This is the housing of three cameras that a drone's gimbal turns. Datum: yaw axis meets pitch axis; x right as seen from the front, y aft, z up.

- It yaws between two legs, 19 mm either side of the axis.
- A lid lies on it at z 12.6, with screw holes at (11.8, 9.6) and (-11.8, -9.6).
- Thermal camera: core 21 x 21 x 11 mm, ending at y 9.7, underside at z -9.2; lens 13 mm across, axis at x -2.8, z 1.3, front at y -11.3. It goes in from above. Its window is 13 x 0.6 mm.
- Two colour cameras: bodies 8.5 mm wide, ending at y -1.6; barrels 6.5 mm, axes at x 8.2, z 7 and -2, fronts at y -12.6. Each has a 6.5 x 0.6 mm window. The lower one's body hangs to z -11.
- A carrier for them stands on the inside floor at z -11.3.
- Little mass, since small motors hold it. Rain; water that gets in must get out. 1,000 a year.

The legs' 19 mm decide the plan: 30 x 26 mm with cut corners, 18.4 mm from the axis at most, bezel included. With 1.2 mm walls that leaves 27.6 mm of width inside. Thermal core and colour camera side by side would need 29.5, so the core stands behind, with about 0.3 mm to the left wall.

Glass-filled nylon, moulded, keeps these thin walls light and stiff. The cup opens upward for the core, with 0.6 degrees of draft. A slide forms the front.

A raised bezel holds the three windows 0.4 mm below its face. The thermal window lies on a ledge with a 12 mm opening, because its lens ends behind the wall. The glass windows rest on their cameras' barrels.

Two ribs, 0.9 mm thick, carry the core at z -9.2 and keep it level. Bosses for the lid stand in the two opposite corners that the cameras leave free. Round ones, 3.8 mm across, would each leave two slits at the rim, 0.1 mm wide to the side wall and 0.3 mm to the front or rear wall. Steel that thin would break in the mould, so each boss is square and runs solid into both walls. A 2 mm hole in the floor lets water out.

The model, in build123d:

```python
"""Head."""

import math
from collections import namedtuple
from build123d import *

SUB = Mode.SUBTRACT
SEAT_PLAY, DRAIN_D = 0.2, 2  # on the diameter of a moulded seat for a bonded part


def tan(degrees):
    return math.tan(math.radians(degrees))


def pairs(*points):
    """Each point and its twin across the centre plane."""
    return [(side * p[0], *p[1:]) for p in points for side in (1, -1)]


HEAD_PLAN, HEAD_Z, HEAD_WALL = [(0, -13), (12.5, -13), (15, -10.5), (15, 10.5), (12.5, 13), (0, 13)], (-12.5, 12.6, 14), 1.2
HEAD_FACE = -13.6
HEAD_SCREWS = [(11.8, 9.6), (-11.8, -9.6)]
HEAD_DRAIN_Y = 8
WINDOW_T = 0.6
HEAD_BEVEL, BEZEL_AT, WINDOW_SEAT_Y = 2, (0.3, 0.8), HEAD_FACE + 0.4 + WINDOW_T
Camera = namedtuple("Camera", "x z barrel body length")
THERMAL, WIDE, TELE = CAMERAS = [Camera(-2.8, 1.3, 13, 21, 21), Camera(8.2, 7, 6.5, 8.5, 11), Camera(8.2, -2, 6.5, 8.5, 11)]
THERMAL_CORE_L, THERMAL_GAP, WINDOW_LEDGE = 11, 0.3, 0.6  # Boson-class 640 x 512 core, 21 x 21 x 11, behind the colour cameras; its lens reaches forward beside them
THERMAL_BACK = WINDOW_SEAT_Y + WIDE.length + THERMAL_GAP + THERMAL_CORE_L
THERMAL_RIBS, THERMAL_RIB = [(THERMAL.x + x, THERMAL_BACK - THERMAL_CORE_L / 2) for x in (6, -6)], (0.9, 9)  # the core stands on them


def outline(points, plane=Plane.XY):
    """A closed polygon on a plane."""
    return plane * Face(Wire.make_polygon([(x, y, 0) for x, y in points]))


def turned(profile):
    """A body of revolution about Z from (radius, z) corners."""
    return Solid.revolve(outline(profile, Plane.XZ), 360, Axis.Z)


def peg(at, start, end, d, draft=0, plane=Plane.XY):
    """A round boss or core pin: d across at its start, and narrowing by the draft toward its end."""
    seat = Plane(plane.from_local_coords((at[0], at[1], start)), x_dir=plane.x_dir, z_dir=plane.z_dir * (end - start))
    length = abs(end - start)
    return Solid.make_cone(d / 2, d / 2 - length * tan(draft), length, seat) if draft else Solid.make_cylinder(d / 2, length, seat)


def pad(at, start, end, width, length, draft=0, plane=Plane.XY):
    """A rectangular rib or pocket, drafted like a peg."""
    ends = [(start, 0), (end, abs(end - start) * tan(draft))]
    rims = [[(at[0] + i * (width / 2 - less), at[1] + j * (length / 2 - less)) for i, j in ((-1, -1), (1, -1), (1, 1), (-1, 1))] for _, less in ends]
    return Solid.make_loft([outline(rim, plane.offset(z)).outer_wire() for rim, (z, _) in zip(rims, ends)], ruled=True)


def blended(body, radius, rim):
    """Rounds every edge of a cup's body but those of its rim, which is its lowest (0) or highest (-1) face."""
    solid = body.solid()
    return solid.fillet(radius, solid.edges() - solid.faces().sort_by(Axis.Z)[rim].edges())


def flanks(plan, z, leans, side):
    """Facets through the edges of a half plan at height z, each leaning in by its angle, upward (side 1) or downward (-1)."""
    edges = [(Vector(*a, z), Vector(b[1] - a[1], a[0] - b[0]).normalized()) for a, b in zip(plan, plan[1:])]
    return [Plane(corner, z_dir=out + Vector(0, 0, side * tan(lean))) for (corner, out), lean in zip(edges, leans)]


def facet(a, b, c):
    """The facet through three corners, counter-clockwise from outside."""
    return Plane(a, z_dir=(Vector(b) - Vector(a)).cross(Vector(c) - Vector(a)))


def level(z, side):
    return Plane((0, 0, z), z_dir=(0, 0, side))


def faceted(facets, inset=0, stock=None):
    """What a set of facets and their twins leave of the stock, each moved in by the inset."""
    with BuildPart() as block:
        add(stock or pad((0, 0), -60, 130, 200, 400))
        for plane in facets:
            plane = plane.offset(-inset)
            for origin, normal in list(zip(pairs(tuple(plane.origin)), pairs(tuple(plane.z_dir))))[:2 if abs(plane.z_dir.X) > 1e-6 else 1]:
                add(pad((0, 0), 0, 500, 1000, 1000, plane=Plane(origin, z_dir=normal)), mode=SUB)
    return block.part


def head_skin(inset):
    low, rim, _ = HEAD_Z
    half = HEAD_PLAN[2][0]
    bevel = facet((half, 0, low + HEAD_BEVEL), (half - HEAD_BEVEL, 0, low), (half - HEAD_BEVEL, 1, low))
    return faceted([*flanks(HEAD_PLAN, rim, [0.6] * 5, -1), bevel, level(low, -1), level(rim + inset, 1)], inset)


def head_room():
    return blended(head_skin(HEAD_WALL), HEAD_WALL / 2, -1)


def lens_bores():
    """The germanium window lies on a ledge, and each glass window on its camera's barrel."""
    bores = []
    for camera in CAMERAS:
        r = (camera.barrel + SEAT_PLAY) / 2
        throat = [(r - WINDOW_LEDGE, 11), (r - WINDOW_LEDGE, -WINDOW_SEAT_Y), (r, -WINDOW_SEAT_Y)] if camera is THERMAL else [(r, 11)]
        bores.append(Plane.XZ * Pos(camera.x, camera.z) * turned([(0, 11), *throat, (r, -HEAD_FACE - 0.4), (r + 0.4, -HEAD_FACE), (0, -HEAD_FACE)]))
    return bores


low, rim, _ = HEAD_Z
with BuildPart() as head:
    add(head_skin(0))
    with BuildSketch(Plane.XZ.offset(-HEAD_FACE)):
        with Locations(BEZEL_AT):
            RectangleRounded(24.2, 22, 4)
    extrude(amount=-1.5)
    add(head_room(), mode=SUB)
    add([pad((x + math.copysign(1.1, x), y + math.copysign(1.1, y)), rim, low + 1, 6, 6, -0.6) & head_skin(0.5) for x, y in HEAD_SCREWS])  # run into both walls, without slits
    add([peg(at, rim, rim - 5, 1.5, 0.5) for at in HEAD_SCREWS], mode=SUB)
    add([pad(at, THERMAL.z - THERMAL.body / 2, low + 1, *THERMAL_RIB, -0.6) for at in THERMAL_RIBS])
    add(lens_bores(), mode=SUB)
    add(peg((0, HEAD_DRAIN_Y), low, low + HEAD_WALL, DRAIN_D), mode=SUB)  # weep hole

result = head.part
```
